In a servo's folded gear train, this wheel must take its drive low down and hand 0.42 N m to a pinion seated above a fixed bearing boss. Heights count from the gear deck: the boss is 7 mm across and 4.0 mm high, with a bush to 4.2 mm; the driven pinion (9 teeth, module 0.4, 25°, shift +0.35) is ground down to 4.0 mm from 4.4 to 6.4 mm, where a shoulder begins. The driving pinion, with 12 teeth of module 0.3 (20°, shift +0.75, tip 4.55 mm), stands 9 mm away, free from 0 to 1.8 mm, and turns four times faster; above it on the same axis a 6.8 mm pinion turns up to 6.6 mm. Another wheel's top face lies at 0 mm. The shop makes 5,000 a year.

The bearing boss stands exactly where a flat wheel's hub would be, so the wheel becomes a hat: teeth at the brim, boss inside, pinion in the crown.

The brim has 48 teeth of module 0.3 with a shift of −0.75, and is 1.4 mm thick. It starts 0.2 mm above the wheel below. The tooth force is about 0.42 / 4 / 0.0018 = 58 N.

The crown is 9 mm across, which leaves 1.1 mm to the pinion beside it. Its 7.5 mm bore clears the boss by 0.25 mm and leaves a 0.75 mm wall. The bore is 4.2 mm deep, so 2 mm of solid crown remains to grip the pinion.

It is turned and hollowed from stainless steel 420 bar, broached, hobbed, hardened and ground to height. The broached hole fits the pinion's ground-down teeth, which key it; their tips grip by 0.016 mm. Their flanks have 0.03 mm of play, which retaining compound fills.

CAD program (CadQuery, mm):

```python
"""Second wheel. Its underside is z = 0, which lies 0.2 mm above the gear deck."""

from math import acos, cos, pi, radians, sin, tan
import cadquery as cq

FAST_BACKLASH, LOADED_BACKLASH = 0.02, 0.012
WHEEL_2 = dict(module=0.3, teeth=48, shift=-0.75, tip_d=14.55, pressure_angle=20, backlash=FAST_BACKLASH)
PINION_2 = dict(module=0.4, teeth=9, shift=0.35, tip_d=4.6, pressure_angle=25, backlash=LOADED_BACKLASH)
WHEEL_2_W = 1.4
HAT_D, HAT_BORE_D, HAT_BORE_H, HAT_H = 9, 7.5, 4.2, 6.2  # wheel 2 covers the rear boss
STUB_2 = dict(d=4, pilot_d=3.2, grip=0.016)
SOCKET_PLAY = 0.03
SOCKET_LEAD_IN = 0.05


def polar(radius, angle):
    return radius * cos(angle), radius * sin(angle)


def gear_outline(module, teeth, shift, tip_d, pressure_angle, backlash):
    """Involute teeth, one of them on +x."""
    pressure = radians(pressure_angle)
    pitch_r, tip_r = module * teeth / 2, tip_d / 2
    base_r, root_r = pitch_r * cos(pressure), pitch_r - module * (1.25 - shift)
    thickness = module * (pi / 2 + 2 * shift * tan(pressure)) - backlash

    def half_tooth(radius):
        roll = acos(min(base_r / radius, 1))
        return thickness / (2 * pitch_r) + tan(pressure) - pressure - tan(roll) + roll

    radii = [root_r + (tip_r - root_r) * k / 5 for k in range(6)]
    step = 2 * pi / teeth
    outline = cq.Workplane("XY")
    for middle in (k * step for k in range(teeth)):
        rising = [polar(r, middle - half_tooth(r)) for r in radii]
        falling = [polar(r, middle + half_tooth(r)) for r in reversed(radii)]
        outline = (
            outline.spline(rising)
            .threePointArc(polar(tip_r, middle), falling[0])
            .spline(falling)
            .threePointArc(polar(root_r, middle + step / 2), polar(root_r, middle + step - half_tooth(root_r)))
        )
    return outline.close()


def socket_teeth(pinion, stub):
    """The toothed part of a wheel's broached hole, which grips the tips of its pinion's stub and drives by their flanks."""
    fit = dict(tip_d=stub["d"] - stub["grip"], backlash=pinion["backlash"] - SOCKET_PLAY)
    return gear_outline(**{**pinion, **fit})


wheel = (
    gear_outline(**WHEEL_2)
    .extrude(WHEEL_2_W)
    .union(cq.Workplane("XY").circle(HAT_D / 2).extrude(HAT_H))
    .cut(cq.Workplane("XY").circle(HAT_BORE_D / 2).extrude(HAT_BORE_H))
    .faces(">Z")
    .workplane(origin=(0, 0, HAT_H))
    .cskHole(STUB_2["pilot_d"], STUB_2["d"] + 2 * SOCKET_LEAD_IN, 90)
    .cut(socket_teeth(PINION_2, STUB_2).extrude(HAT_H))
)

result = wheel
```
